- Moving core of a small valve in the floor of a disinfectant tank. It stays shut when the tank is lifted off, and opens when a lever pushes it up from below.
- Datum: lower end of the valve's tube, z up.
- Tube: 8 mm bore, 11.5 mm outside; its seat is at z = 7, inside the tank.
- Seal: a flat FKM disc, 14 mm across and 3 mm thick with a 3.8 mm hole, lying on the seat. It is fitted from above, by hand.
- Spring: 10.4 mm outside, 9 mm inside, 11 mm long when shut, between the tube's end and the stem. It pulls the seal down with 2.7 N.
- Lever: touches the stem at z = -14 and may lift it by 3 mm, no more.
- Liquid must pass through the same bore.
- Wet for life with hypochlorous acid or 3% peroxide.

Liquid and stem share an 8 mm bore, so the stem is a cross of four thin fins and not a solid rod. The fins are 7.6 mm across, which guides them with 0.2 mm to spare on each side and leaves about 32 mm² for flow.

Below the tube the fins widen to 8.7 mm. They centre the spring there, and their shoulders meet the tube's end after 3 mm, which limits the lift. An 11.5 mm foot carries the spring and ends in a blunt cone for the lever.

At the top a 4 mm neck holds the seal under a 5.8 mm bead. The bead is small enough to pass up the bore, and the soft disc stretches over its tapered end.

It is moulded in PP, which withstands both liquids. It lies on its side in the mould, so the parting line runs along the fins and needs no slides.

CAD program (build123d, mm):

```python
"""Valve stem. A foot for the spring, four fins that run in the bore and stop under it, and a neck for the pad.
Here z = 0 lies 3 above the lower end of the valve's tube."""

import math
from build123d import *

SIDES = (-1, 1)


def both_sides(*spots):
    """The spots, and their mirror images across the stem's middle plane, x = 0."""
    return [(s * x, y) for s in SIDES for x, y in spots]


def slope(degrees):
    return math.tan(math.radians(degrees))


WALL = 3
DRAFT = 1
VALVE_BORE = 8
VALVE_TUBE = 11.5
VALVE_LIFT = 3
VALVE_TUBE_Z, VALVE_SEAT_Z, VALVE_TIP_Z = -3, WALL + 1, -17  # when lifted off, the tank stands on a rib under its floor, which reaches 1.5 below the stem's tip
VALVE_PAD_T = 3
VALVE_NECK = 4
VALVE_FIN = 1.2
VALVE_SPRING_OD = 10.4
VALVE_SPRING_WIRE = 0.7
VALVE_SPRING_FITTED = 11


def turned(profile):
    """A solid of revolution about z, from (radius, z) points."""
    with BuildPart() as solid:
        with BuildSketch(Plane.XZ):
            Polygon(*profile, align=None)
        revolve(axis=Axis.Z)
    return solid.part


FRONT_VIEW = Plane.XZ  # x and z; its normal is -y
VALVE_FOOT_Z = VALVE_TUBE_Z - VALVE_SPRING_FITTED

foot, neck, head, shoulder = VALVE_TUBE / 2, VALVE_NECK / 2, VALVE_SEAT_Z + VALVE_PAD_T, VALVE_TUBE_Z - VALVE_LIFT
guide, stop = VALVE_BORE / 2 - 0.2, VALVE_SPRING_OD / 2 - VALVE_SPRING_WIRE - 0.15
with BuildPart() as stem:
    add(turned([(0, VALVE_TIP_Z), (foot, VALVE_FOOT_Z - 1.2), (foot, VALVE_FOOT_Z - 0.04), (0, VALVE_FOOT_Z + 0.1)]))
    add(turned([(0, VALVE_SEAT_Z - 1), (neck, VALVE_SEAT_Z - 0.9), (neck, head), (neck + 0.9, head), (neck + 0.9, head + 0.6), (1, head + 3), (0, head + 3)]))
    with BuildSketch(FRONT_VIEW):
        Polygon(*both_sides((guide, VALVE_SEAT_Z))[::-1], (-guide, shoulder), (-stop, shoulder), *both_sides((stop, VALVE_FOOT_Z - 0.5)), (stop, shoulder), (guide, shoulder), align=None)
    outline = extrude(amount=VALVE_FIN, both=True, mode=Mode.PRIVATE)
    with BuildSketch(Plane.XY.offset(VALVE_TIP_Z)):
        tip, root = VALVE_FIN / 2, VALVE_FIN / 2 + foot * slope(DRAFT)
        Polygon((-foot, -tip), (0, -root), (foot, -tip), (foot, tip), (0, root), (-foot, tip), align=None)
    fins = outline & extrude(amount=head - VALVE_TIP_Z, mode=Mode.PRIVATE)
    add([fins, fins.rotate(Axis.Z, 90)])

result = stem.part
```
